The closing cam of a spring-driven circuit breaker works on a single roller. The roller must turn easily under load, since friction here takes energy from the closing spring.

- The cam is 12 mm wide and its profile is drawn for a roller of 24 mm diameter. At its crest the cam's radius is about 48 mm.
- Inside the roller sits a drawn cup needle bearing, 18 mm outside and 12 mm long, which needs a press seat in a rigid ring.
- Two links stand on either side of the roller, 17 mm apart.
- Greatest load: 3.9 kN between cam and roller, at the crest.
- Life: 10,000 closing strokes, greased, indoors.
- 1,500 are needed a year.

A load of 3.9 kN on a line 12 mm long, between radii of 12 and 48 mm, presses the surfaces together with about 1,100 MPa. Soft steel would be rolled flat, so the roller is 16MnCr5, case hardened to 60 HRC.

Between the 24 mm outside and the bearing's seat the wall is only 3 mm. A case 0.6 mm deep on both faces leaves 1.8 mm of tough core, which a ring hardened right through would lack.

The ring is turned, hardened, then ground outside and in the bore, because hardening distorts it. The bore is 17.98 mm, so the thin cup is held tight and takes its roundness from the roller.

At 16.8 mm long the roller fills the space between the links with 0.2 mm to spare. They keep it in place, and it overlaps the cam by 2.4 mm on each side. Small chamfers lead the bearing in.

CAD program (FreeCAD, mm):

```python
"""Cam roller."""

import FreeCAD as App
import Part
from FreeCAD import Vector

CUP_TIGHT = 0.018
CRANK_ARM_T = 16
PLATE_GAP = 0.5
LINK_IN = CRANK_ARM_T / 2 + PLATE_GAP  # inner face of each link, from the middle between the two
CAM_ROLLER_D = 24
CAM_NEEDLE_OD = 18


def turn(*corners):
    """Revolves a half section of corners (radius, height) about z."""
    points = [Vector(r, 0, z) for r, z in corners]
    section = Part.Face(Part.makePolygon(points + points[:1]))
    return section.revolve(Vector(0, 0, 0), Vector(0, 0, 1), 360)


outside = CAM_ROLLER_D
bore = CAM_NEEDLE_OD - CUP_TIGHT
length = 2 * LINK_IN - 0.2
lead = 0.3

ring = turn(
    (bore / 2 + lead, 0),
    (bore / 2, lead),
    (bore / 2, length - lead),
    (bore / 2 + lead, length),
    (outside / 2 - lead, length),
    (outside / 2, length - lead),
    (outside / 2, lead),
    (outside / 2 - lead, 0),
)

result = ring
Part.show(result)
```
